Design the body of a door lock cylinder; it lives outdoors. 200,000 a year. Datum: barrel axis at mid-length, x to the key, z up, mm. The lock case fixes the outline: Ø17 barrel, 10 wide round-footed web, 33 high, 70 long, M5 screw across at z −19. A plug (+x) and spindle (−x), both Ø12.95, turn in it; their Ø14 flanges start at |x| 34.27 and their clips, Ø14.6, end at |x| 4.93, each with 0.07 end play. At mid-length a 9.2 wide cam sweeps R15. Ø2.9 pins rise from below at x 30 to 12.5, pitch 3.5, and a Ø2.78 ball at x −20; springs and Ø3.03 caps hold them. A Ø2.02 hard pin, 16 long, tops out at x 32.9, z −7.8. The plug's side bar, with 30° flanks to a 0.3 land, must rise to z 7.01.

The outline is one constant section, so I saw the body from drawn brass profile, machine it and nickel plate it. A Ø13 bore gives plug and spindle 0.05 mm of play and leaves a 2 mm wall. Seats of Ø14.3, 0.8 deep, put their floors at 34.2, and the cam slot's faces at 5.0 give the same 0.07 mm at the clips.

The slot stops at z −15.5, half a millimetre under the lug. The bridge below is 9 mm high, with 1 mm of metal above the M5 hole and 0.6 mm at its countersunk mouths. That is thin, but screw and lug leave little more.

Seven Ø3 chambers are drilled from the foot into the bore, so pins, ball, springs and caps all load from one side; 0.5 mm stands between neighbouring pin chambers. The hard pin's hole is blind and ends 0.5 mm beyond it.

The side bar's vee groove peaks at z 7.1, leaving a 1.4 mm wall. It runs the full length so that a broach can pass through.

CAD program (CadQuery, mm):

```python
"""Housing."""

from math import radians, tan
import cadquery as cq

BARREL_D, WEB_W, PROFILE_H = 17, 10, 33  # mates with a DIN 18252 lock case
HALF_L = 35
FOOT_Z = BARREL_D / 2 - PROFILE_H
CAM_SLOT_W, CAM_SLOT_Z = 10, -15.5
FIXING_D, FIXING_Z, FIXING_SINK_D = 5, -19, 5.8  # M5 fixing screw of DIN 18252
BORE_D = 13
SEAT_D, SEAT_DEPTH = 14.3, 0.8
CODE = (2, 3, 4, 3, 1, 2)  # the key's depth of cut at each pin; only their number matters here
FIRST_PIN_X, PIN_PITCH = 30, 3.5
PIN_XS = [FIRST_PIN_X - i * PIN_PITCH for i in range(len(CODE))]
DETENT_X = -20
CHAMBER_XS = [*PIN_XS, DETENT_X]
CHAMBER_D = 3
SIDE_T = 1.5
BAR_SLOPE = 30
BAR_GROOVE_Z = 7.1
DOWEL_D = 2
DOWEL_X = 32.9
DOWEL_ROOM = 0.5
LONG_DOWEL_Z = -7.8


def bar_groove():
    """The section (y, z) of the side bar's vee groove along the top of the bore."""
    flank_z = BAR_GROOVE_Z - SIDE_T * tan(radians(BAR_SLOPE))
    return [(0, 0), (SIDE_T, flank_z), (0, BAR_GROOVE_Z), (-SIDE_T, flank_z)]


housing = (
    cq.Workplane("YZ")
    .circle(BARREL_D / 2)
    .extrude(HALF_L, both=True)
    .union(
        cq.Workplane("YZ")
        .center(0, FOOT_Z / 2)
        .slot2D(-FOOT_Z, WEB_W, 90)
        .extrude(HALF_L, both=True)
    )
)

for plane, x in (("YZ", HALF_L), ("ZY", -HALF_L)):
    housing = (
        housing.copyWorkplane(cq.Workplane(plane, origin=(x, 0, 0)))
        .pushPoints([(0, 0)])
        .cboreHole(BORE_D, SEAT_D, SEAT_DEPTH, HALF_L)
    )

housing = housing.cut(
    cq.Workplane("XY", origin=(0, 0, CAM_SLOT_Z))
    .box(CAM_SLOT_W, PROFILE_H, PROFILE_H, centered=(True, True, False))
)

for plane, y in (("ZX", WEB_W / 2), ("XZ", -WEB_W / 2)):
    housing = (
        housing.copyWorkplane(cq.Workplane(plane, origin=(0, y, FIXING_Z)))
        .pushPoints([(0, 0)])
        .cskHole(FIXING_D, FIXING_SINK_D, 90, WEB_W)
    )

housing = (
    housing
    .cut(  # pin chambers
        cq.Workplane("XY")
        .pushPoints([(x, 0) for x in CHAMBER_XS])
        .circle(CHAMBER_D / 2)
        .extrude(-PROFILE_H)
    )
    .cut(  # for the anti-drill pin
        cq.Workplane("XY", origin=(DOWEL_X, 0, LONG_DOWEL_Z + DOWEL_ROOM))
        .circle(DOWEL_D / 2)
        .extrude(-PROFILE_H)
    )
    .cut(cq.Workplane("YZ").polyline(bar_groove()).close().extrude(HALF_L, both=True))
)

result = housing
```
